This plate closes the top of a six-legged walking robot's body, 32 mm above a lower plate, and carries the electronics. One a robot, 300 a year. Origin: body centre, x forward, mm.

- Hip drives: axes at (±120, ±60), cases pointing inward at 45°, and (0, ±100), square in. From each axis: M2 threads 14.5 and 30.5 inward, ±13.5 across; a face 20 wide, 3 proud, ends at 32.5; a 22 mm horn turns.
- M3 pillars: (±78, ±30).
- M3 board fixings: (−42±26.5, ±26.5), (30±28, ±18).
- M3: fuse holder (−36, 27); spares (70, 0 and ±16).
- Switch cut-out: 19.4 × 13 at (62, 36).
- Leads in grommets for 16 mm holes, 2 mm sheet: (±90, ±12), (0, 48), (60, −35), (27, 37).
- Cable ties: (0, 32) along x; (−90, −30) at 135°.
- Each leg bends its hip with 1 N m.

The grommets want sheet of about 2 mm, so I take 1.9 mm 5052-H32. A laser cuts the outline and every opening in one setting, without tools, and black anodising follows.

A 208 × 96 mm middle carries the boards. Six arms, 34 mm wide, reach out over the drives. Each is notched 21 mm wide and 33 mm inward from the axis, which clears the raised face by 0.5 mm at its sides and end. That leaves two 6.5 mm strips for the M2 screws.

The two plates take a leg's 1 N m as a couple: over 34 mm it is 29 N in each. At the screw holes the strips have 2 × 4.2 × 1.9 = 16 mm², so they see about 2 MPa. The inner corners where arms meet the middle are rounded to 12 mm.

Each cable tie gets two 4 × 2 mm slots, 6 mm apart.

The part in FreeCAD (millimetres):

```python
"""Top plate. z = 0 is its underside, 16 mm above the body centre."""

import math
import FreeCAD as App
import Part
from FreeCAD import Vector

HIP_X, HIP_Y, MID_HIP_Y = 120, 60, 100
LEGS = {  # swing axis x and y, heading, side of the leg that the horns face
    "right front": (HIP_X, -HIP_Y, -45, 1), "right middle": (0, -MID_HIP_Y, -90, 1), "right rear": (-HIP_X, -HIP_Y, -135, 1),
    "left front": (HIP_X, HIP_Y, 45, -1), "left middle": (0, MID_HIP_Y, 90, -1), "left rear": (-HIP_X, HIP_Y, 135, -1),
}
PLATE_T = 1.9  # stock gauge
M2_CLEAR, M3_CLEAR = 2.3, 3.4
TIE_SLOT, TIE_PITCH = (4, 2), 6  # for a 2.5 mm cable tie
BOSS_W, BOSS_END = 20, 32.5
LUG_XS, LUG_Y = (6.5, 14.5, 22.5, 30.5), 13.5
NOTCH_W, NOTCH_END = BOSS_W + 1, BOSS_END + 0.5
BODY_L, BODY_W, ARM_W, ARM_START, ARM_END, FLARE = 208, 96, 34, 11, 60, 13
BODY_LUGS = [(x, s * LUG_Y) for x in (LUG_XS[1], LUG_XS[3]) for s in (1, -1)]
POST_Y = 30
POSTS = [(sx * 78, sy * POST_Y) for sx in (1, -1) for sy in (1, -1)]
GROMMET_HOLE = 16
END_WAY_X, END_WAY_Y = 90, 12  # each leg's lead passes the plates through its own grommets
LOWER_WAYS = {leg: (math.copysign(END_WAY_X, x), -side * END_WAY_Y) if x else (0, -side * BODY_W / 2) for leg, (x, _, _, side) in LEGS.items()}
UPPER_WAYS = {**LOWER_WAYS, "right middle": (60, -35), "power": (27, 37)}
TETHER_TIE_X = 43
POWER_TIE = (0, 32)
SPARE_HOLES = [(70, y) for y in (-16, 0, 16)]  # for sensors and other extras
BOARD_EDGE = 4
CONTROLLER, CONTROLLER_AT = (61, 61), (-42, 0)
HUB, HUB_AT = (64, 44), (30, 0)
SWITCH_AT = (62, 36)
SWITCH_CUT = (19.2, 13)
FUSE_AT = (-36, 44)
FUSE_EAR = (0, -17)


def place(x, y, angle=0):
    return App.Placement(Vector(x, y, 0), App.Rotation(Vector(0, 0, 1), angle))


SWING_SERVOS = [place(x, y, heading + 180) for x, y, heading, _ in LEGS.values()]
TETHER_TIE = SWING_SERVOS[list(LEGS).index("right rear")] * place(TETHER_TIE_X, 0, 90)


def board_holes(size, at=(0, 0)):
    return [(at[0] + sx * (size[0] / 2 - BOARD_EDGE), at[1] + sy * (size[1] / 2 - BOARD_EDGE)) for sx in (1, -1) for sy in (1, -1)]


def hole(x, y, diameter):
    """Cutter for a round hole through the plate."""
    return Part.makeCylinder(diameter / 2, PLATE_T + 2, Vector(x, y, -1))


def window(length, width, radius=0):
    """Cutter for a rectangular opening, centred on the origin."""
    box = Part.makeBox(length, width, PLATE_T + 2, Vector(-length / 2, -width / 2, -1))
    if radius:
        box = box.makeFillet(radius, [e for e in box.Edges if e.BoundBox.ZLength > 1])
    return box


def body_plate():
    """Both body plates: six forked arms that lie on the swing servos' lugs."""
    body = Part.makeBox(BODY_L, BODY_W, PLATE_T, Vector(-BODY_L / 2, -BODY_W / 2, 0))
    arm = Part.makeBox(ARM_END - ARM_START, ARM_W, PLATE_T, Vector(ARM_START, -ARM_W / 2, 0))
    corners = [(0, -ARM_W / 2 - FLARE), (FLARE, -ARM_W / 2), (FLARE, ARM_W / 2), (0, ARM_W / 2 + FLARE)]
    points = [Vector(x, y, 0) for x, y in corners]
    flare = Part.Face(Part.makePolygon(points + points[:1])).extrude(Vector(0, 0, PLATE_T))

    parts = [arm.transformed(servo.toMatrix()) for servo in SWING_SERVOS]
    parts += [flare.transformed(place(0, s * BODY_W / 2, s * 90).toMatrix()) for s in (1, -1)]
    body = body.multiFuse(parts).removeSplitter()

    roots = []
    for e in body.Edges:
        c = e.CenterOfMass
        if e.BoundBox.ZLength > PLATE_T / 2 and min(math.dist((c.x, c.y), leg[:2]) for leg in LEGS.values()) > ARM_W:
            roots.append(e)
    body = body.makeFillet(12, roots)

    cuts = [hole(x, y, M3_CLEAR) for x, y in POSTS]
    notch = window(2 * NOTCH_END, NOTCH_W, 1.5)
    for servo in SWING_SERVOS:
        cuts.append(notch.transformed(servo.toMatrix()))
        for x, y in BODY_LUGS:
            lug = servo.multVec(Vector(x, y, 0))
            cuts.append(hole(lug.x, lug.y, M2_CLEAR))
    return body.cut(cuts)


plate = body_plate()

cuts = [hole(x, y, GROMMET_HOLE) for x, y in UPPER_WAYS.values()]
slot = window(*TIE_SLOT, 0.5)
for tie in (TETHER_TIE, place(*POWER_TIE)):
    for s in (1, -1):
        cuts.append(slot.transformed((tie * place(0, s * TIE_PITCH / 2)).toMatrix()))
# the switch's cut-out for panels over 1.5 thick
cuts.append(window(SWITCH_CUT[0] + 0.2, SWITCH_CUT[1]).translated(Vector(*SWITCH_AT, 0)))
fuse_hole = (FUSE_AT[0] + FUSE_EAR[0], FUSE_AT[1] + FUSE_EAR[1])
for x, y in [*board_holes(CONTROLLER, CONTROLLER_AT), *board_holes(HUB, HUB_AT), *SPARE_HOLES, fuse_hole]:
    cuts.append(hole(x, y, M3_CLEAR))

result = plate.cut(cuts)
Part.show(result)
```
